Four of these hold a touch screen's case against the back of a console, one at each side; that makes 80 a year.

Measure outward from the case's side, and back from the console's rear face.

- The case's back lies at 36 mm.
- Beside the case stands a bar, from 0.2 to 20.2 mm out, with its top at 8 mm. It has two M4 threads 100 mm apart, 13 mm out.
- Cable mounts are glued to the case's back from 21.5 mm inside its edge. Keep clear of them.
- A person pressing on the glass near its edge, with 100 N, may load a single clamp.
- The screen must come out from behind with a hand tool. The parts are hidden inside the cabinet.

From the bar's top to the case's back is a step of 36 - 8 = 28 mm. A Z folded from one strip bridges it, with no spacer or second part. It is laser cut from 2 mm aluminium 5052, which folds at an inside radius of 2 mm, and is left bare because nobody sees it.

The foot is 22 mm wide and has two 4.5 mm holes. The upright stands 2 mm clear of the case, since the bars already locate it. The toe reaches 16 mm over the case's back, which leaves 5.5 mm to the cable mounts.

The length of 130 mm spreads the load. With 100 N at the toe's tip, the foot bends most along its screws, 29 mm away: 100 x 29 / (121 x 2²/6) = 36 MPa, where 121 mm is the width left between and beside the holes. The alloy yields at about 190 MPa.

The model, in OpenSCAD:

```openscad
// Screen clamp. x runs outward from the case's side. z runs back from the bar's top, which lies 8 mm behind the console's rear face.

$fn = 96;

CLEAR = 4.5;  // M4

SHEET = 2;
LIP = 22;
SCREEN_CASE = [352, 272, 36];
SCREEN_BAR_T = 8;
SCREEN_BAR_L = 130;
SCREEN_CLAMP_SCREWS = [for (y = [-50, 50]) [13, y, 0]];

high = SCREEN_CASE[2] - SCREEN_BAR_T;
leg = 16;
eps = 0.01;

function arc(centre, r, start, end, steps = $fn / 4) =
    [for (i = [0:steps])
        let (a = start + (end - start) * i / steps)
        centre + r * [cos(a), sin(a)]];

module drill(places, across, depth) {
    for (place = places)
        translate(place - [0, 0, eps])
            cylinder(d = across, h = depth + 2 * eps);
}

// The folded sheet seen from the front: x across, y up.
module profile() {
    low_bend = [3 * SHEET, 2 * SHEET];
    high_bend = [0, high - SHEET];
    polygon(concat(
        [[SHEET + LIP, 0], [SHEET + LIP, SHEET]],
        arc(low_bend, SHEET, 270, 180),
        arc(high_bend, 2 * SHEET, 0, 90),
        [[-leg, high + SHEET], [-leg, high]],
        arc(high_bend, SHEET, 90, 0),
        arc(low_bend, 2 * SHEET, 180, 270)
    ));
}

difference() {
    rotate([90, 0, 0])
        linear_extrude(SCREEN_BAR_L, center = true)
            profile();
    drill(SCREEN_CLAMP_SCREWS, CLEAR, SHEET);
}
```
